- Two upright rows of infrared burners face a meat stack in a V. This part carries each row's front on outward and closes most of the space to the burner's side wall.
- Datum: the row's centreline and the front face of its sheet frame.
- The frame ends 108 mm from the centreline. Wire guards on it end at 90.5 mm.
- The side wall's front edge is 160 mm from the centreline on the right row, 5 mm in front of the frame's face, and 173 mm on the left row, 15 mm behind that face.
- Height available under the lid: 981 mm.
- It carries no load. Burner faces beside it glow at about 850 °C, and fat spatters on it.
- One for each row, on opposite sides: 300 a year.

This is a cover that must stand heat and wiping, so 1 mm stainless 304 is enough. It is laser cut and folded, with its edges brushed because a hand cleans along them.

The strip starts 91 mm from the row's centreline, 0.5 mm beside the wire guards. It therefore laps 17 mm onto the frame, enough for the weld. It ends at 153 mm and is 62 mm wide.

The right and left sides need opposite hands. I make the strip the same at top and bottom, so turning it end for end changes its hand and one part serves both. The price is an uneven gap to the side walls, 8 mm on the right and 25 mm on the left.

Each end has a small folded ear with a 3 mm hole. Over the ears the wing is 980 mm tall, which fits under the lid.

CAD program (CadQuery, mm):

```python
"""Heat wing."""

import cadquery as cq

EDGE_BREAK = 0.2  # brushed onto the cut edges of the large panels; on smaller holes it isn't drawn
BODY_Z = (261, 1242)
BODY_T = 1
MESH = (181, 157)

WING = (MESH[0] / 2 + 0.5, 153)
TAB_W, TAB_H, TAB_R = 20, 12, 6


def make_heat_wing():
    """Carries the V on outward; turned end for end, it fits the other side.
    Drawn lying, for the right row: y is up from mid-height, z faces the meat."""
    half = (BODY_Z[1] - BODY_Z[0]) / 2 - 2.5
    tab_x = WING[1] - TAB_W
    mid_x = WING[1] - TAB_W / 2

    # one half of the sheet: the panel beside the tab, and the strip that runs into it
    panel = (
        cq.Workplane("XY", origin=(WING[0], -half, 0))
        .box(tab_x - WING[0], half, BODY_T, centered=False)
        .edges("(|Y and <X) or (|X and <Y)")
        .chamfer(EDGE_BREAK)
    )
    strip = (
        cq.Workplane("XY", origin=(tab_x, -half, 0))
        .box(TAB_W, half, BODY_T, centered=False)
        .edges("|Y and >X")
        .chamfer(EDGE_BREAK)
    )

    # bend, with an inner radius of one sheet thickness
    section = cq.Sketch().rect(TAB_W, BODY_T).vertices().chamfer(EDGE_BREAK)
    bend = (
        cq.Workplane("XZ", origin=(mid_x, -half, BODY_T / 2))
        .placeSketch(section)
        .revolve(90, (0, 1.5 * BODY_T), (-1, 1.5 * BODY_T))
    )

    # upright tab with its screw hole
    tab = (
        cq.Workplane("XY", origin=(tab_x, -half - 2 * BODY_T, 2 * BODY_T))
        .box(TAB_W, BODY_T, TAB_H, centered=False)
        .edges("|Y and >Z")
        .fillet(TAB_R)
        .faces("<Y or >Y")
        .edges("not <Z")
        .chamfer(EDGE_BREAK)
        .faces("<Y")
        .workplane(origin=(mid_x, -half - 2 * BODY_T, 2 * BODY_T + 6))
        .hole(3)
    )

    return panel.union(strip).union(bend).union(tab).mirror("XZ", union=True)


result = make_heat_wing()
```
